A spring-applied brake on a lift's gear case needs a surface for its disc to rub on. The case is aluminium, which the linings would wear away.

Centred on the motor's axis:
- Brake body: 46 mm across, held by three M3 screws on a 20 mm radius, at 60, 180 and 300 deg.
- Those screws are 30 mm long. They pass 25 mm of brake, then this piece, and should keep at least 3 mm of thread in the case.
- Brake disc: linings out to 33 mm diameter; 0.5 N m.
- A hub of 12 mm diameter turns just below the piece, and a 6 mm shaft passes through it.
- The case has a 13.5 mm hole there.

Closes at every stop of the lift, in dry air that must stay free of rust. Quantity: 100 a year.

Only a hard, flat face is wanted; the case behind gives the stiffness. So this is a disc of 1 mm stainless 304, laser-cut from smooth cold-rolled sheet and used as it comes, without grinding. It doesn't rust in room air, so the linings won't stick to it after a long stop.

At 1 mm it leaves the brake's screws 4 mm of thread in the case.

Its 46 mm outline matches the brake, whose three screws clamp it through 3.4 mm holes, and so it needs no fastening of its own. About 1.3 mm of metal remains outside each hole, enough for a piece that is clamped flat. The middle hole repeats the case's 13.5 mm and keeps 0.75 mm round the hub, should that ever sit high.

CAD program (build123d, mm):

```python
"""Brake plate."""

import math
from build123d import *

LOW = (Align.CENTER, Align.CENTER, Align.MIN)
HIGH = (Align.CENTER, Align.CENTER, Align.MAX)
CLEAR = {2: 2.4, 3: 3.4, 4: 4.5, 5: 5.5, 8: 9}  # ISO 273 clearance holes


def polar(radius, angle, centre=(0, 0)):
    return centre[0] + radius * math.cos(math.radians(angle)), centre[1] + radius * math.sin(math.radians(angle))


LIFT_LIP = 13.5
BRAKE_D = 46
BRAKE_HOLES = [polar(20, a) for a in (60, 180, 300)]
BRAKE_PLATE_T = 1  # the disc needs a steel face to rub on


def spots(points, z=0, frame=Location(), turn=0):
    """Places at these points of a frame, with z pointing out of the face."""
    return [frame * Location((x, y, z), (0, 0, turn)) for x, y in points]


def bore(places, d, depth):
    with Locations(*places):
        Cylinder(d / 2, depth, align=HIGH, mode=Mode.SUBTRACT)


with BuildPart() as plate:
    Cylinder(BRAKE_D / 2, BRAKE_PLATE_T, align=LOW)
    bore(spots([(0, 0)], BRAKE_PLATE_T), LIFT_LIP, BRAKE_PLATE_T)
    bore(spots(BRAKE_HOLES, BRAKE_PLATE_T), CLEAR[3], BRAKE_PLATE_T)

result = plate.part
```
